- Joins two piston rods to a slide table and carries tools in front.
- Datum: z from the slide's base, y from centreline, depth from the plate's rear face.
- Rods end in spools at y ±12.5, z 9.5: neck 9.2 × 5.7 long, flanges 16 across, the front one 4 thick. The plate is lowered over them and must leave them 0.3 free sideways; they may not stand out in front.
- Table: end face from z 24.2 to 38, 62 wide, cut from below by two rail channels, y 9.5 to 23 each side at their tops, z 30.3; 3 mm pins at y ±17, z 34, standing out 4; M4 threads at y ±25.5, z 31.
- Tools: M6 at y ±18, z 21, and y 0, z 31.
- Soft stop pad behind, y 0, z 14.5: stem 4.9 × 3.1, barb 6 across, 2.5 long.
- Loads: 281 N thrust; 800 N forward on the pad at one stop; 540 N rearward from the two spools at the other.
- 3,000 a year.

With pockets in front, pin holes behind and no long profile, this is a milling job: 6061-T6 flat bar, front first and then the rear, anodised.

The plate is 10 thick. Each fork is 10 wide through the rear 5.5 mm and 17 wide through the front 4.5, open at the bottom so that it drops over the spool. That leaves 0.4 mm sideways and 0.2 endwise, with the spool's front flange inside the plate's thickness.

The pad's barb snaps through a 3 mm web into a 7 mm counterbore. The stops bend the plate against the table. Forward, it hangs on its screws: 800 N × 16.5 mm = 13.2 N m. Rearward, it leans on the table: at most 540 N × 20.8 mm = 11.2 N m, up to the tops of the rail channels. The holes at z 31 leave 40 mm of the width, so the stress across that section is about 20 MPa, where 6061-T6 yields at 240.

M4 cap screws sink 4.5 deep. Slip-fit pin holes locate the plate; the screws clamp it and hold it against the stops. The 800 N on the pad pries the plate about its top edge and pulls each screw with at most 800 N × 23 / 6.5 / 2 = 1.4 kN; set to 2.8 N m, each clamps with about 3.5 kN. The edges at the forks' mouths are bevelled to guide them over the necks.

The part in OpenSCAD (millimetres):

```openscad
// End plate.

$fn = 96;

DRILL_POINT = 140;
EDGE = 0.3;  // broken edges and the mouths of holes
REAM_STOCK = 0.2;
REAM_RUN_OUT = 0.6;
SLIP = 0.02;
ANODISE = 0.01;  // what the clear coat of table and end plate takes from a hole
WIDTH = 62;
BORE_Y = 12.5;
BORE_Z = 9.5;
PLATE_T = 10;
PLATE_Z0 = 1.5;
PLATE_Z1 = 37.5;
PLATE_BEVEL = 1.5;
PLATE_SCREW_Y = 25.5;
PLATE_SCREW_Z = 31;
PLATE_CLEAR_D = 4.5;
PLATE_CBORE_D = 8;
PLATE_CBORE_DEPTH = 4.5;
// two ISO 2338 pins, pressed into the table, locate the plate
PIN_D = 3;
PIN_L = 10;
PIN_DEPTH = 6;
PIN_Y = 17;
PIN_Z = 34;
TOOL_M = 6;
TOOL_HOLES = [[-18, 21], [0, 31], [18, 21]];
// open toward the base
FORK_W = 10;
FORK_RECESS_W = 17;
FORK_RECESS_DEPTH = 4.5;
FORK_LEAD = 0.5;
PAD_Z = 14.5;
PAD_HOLE_D = 5;
PAD_CBORE_D = 7;
PAD_WEB = 3;
SIDES = [1, -1];  // the +y side, the -y side
PLATE_PIN_FIT = SLIP + ANODISE;
PLATE_PIN_DEPTH = PIN_L - PIN_DEPTH + 0.5;
eps = 0.01;

function point_length(d) = d / 2 / tan(DRILL_POINT / 2);

// Holes start at z = 0 and go down
module sunk_hole(d, depth, mouth = EDGE) {
    rotate_extrude()
        polygon([
            [0, -depth], [d / 2, -depth], [d / 2, -mouth],
            [d / 2 + mouth + eps, eps], [0, eps]
        ]);
}

module drilled_hole(d, depth) {
    rotate_extrude()
        polygon([
            [0, -depth - point_length(d)], [d / 2, -depth],
            [d / 2, eps], [0, eps]
        ]);
}

module reamed_hole(d, fit, depth) {
    drilled_hole(d - REAM_STOCK, depth + REAM_RUN_OUT);
    sunk_hole(d + fit, depth);
}

// Corners (y, z) of the full-width section with bevelled top corners, counter-clockwise
module plate_outline() {
    w = WIDTH / 2;
    polygon([
        [w, PLATE_Z0], [w, PLATE_Z1 - PLATE_BEVEL], [w - PLATE_BEVEL, PLATE_Z1],
        [-w + PLATE_BEVEL, PLATE_Z1], [-w, PLATE_Z1 - PLATE_BEVEL], [-w, PLATE_Z0]
    ]);
}

module blank() {
    rotate([90, 0, 90])
        hull() {
            linear_extrude(PLATE_T) offset(delta = -EDGE) plate_outline();
            translate([0, 0, EDGE])
                linear_extrude(PLATE_T - 2 * EDGE) plate_outline();
        }
}

module fork(width, depth) {
    translate([0, 0, -depth])
        linear_extrude(depth + eps) {
            hull()
                for (s = SIDES)
                    translate([0, s * (BORE_Z - PLATE_Z0)]) circle(d = width);
            circle(width / 2 + FORK_LEAD, $fn = 4);
        }
}

// Place children at (y, z) on a face, with their z pointing out of the plate
module on_front(y, z) {
    translate([PLATE_T, y, z]) rotate([90, 0, 90]) children();
}

module on_back(y, z) {
    translate([0, y, z]) mirror([1, 0, 0]) rotate([90, 0, 90]) children();
}

difference() {
    blank();

    // Two stepped forks drop over the spools
    for (s = SIDES)
        on_front(s * BORE_Y, PLATE_Z0) {
            fork(FORK_W, PLATE_T + eps);
            fork(FORK_RECESS_W, FORK_RECESS_DEPTH);
        }

    // Plate screws
    for (s = SIDES)
        on_front(s * PLATE_SCREW_Y, PLATE_SCREW_Z) {
            translate([0, 0, -PLATE_T - eps])
                cylinder(d = PLATE_CLEAR_D, h = PLATE_T);
            sunk_hole(PLATE_CBORE_D, PLATE_CBORE_DEPTH);
        }

    // Tool holes
    for (p = TOOL_HOLES)
        on_front(p[0], p[1]) sunk_hole(TOOL_M, PLATE_T + eps);

    // Pad screw
    on_front(0, PAD_Z) sunk_hole(PAD_CBORE_D, PLATE_T - PAD_WEB);
    on_back(0, PAD_Z) sunk_hole(PAD_HOLE_D, PAD_WEB + eps);

    // Locating pins
    for (s = SIDES)
        on_back(s * PIN_Y, PIN_Z)
            reamed_hole(PIN_D, PLATE_PIN_FIT, PLATE_PIN_DEPTH);
}
```
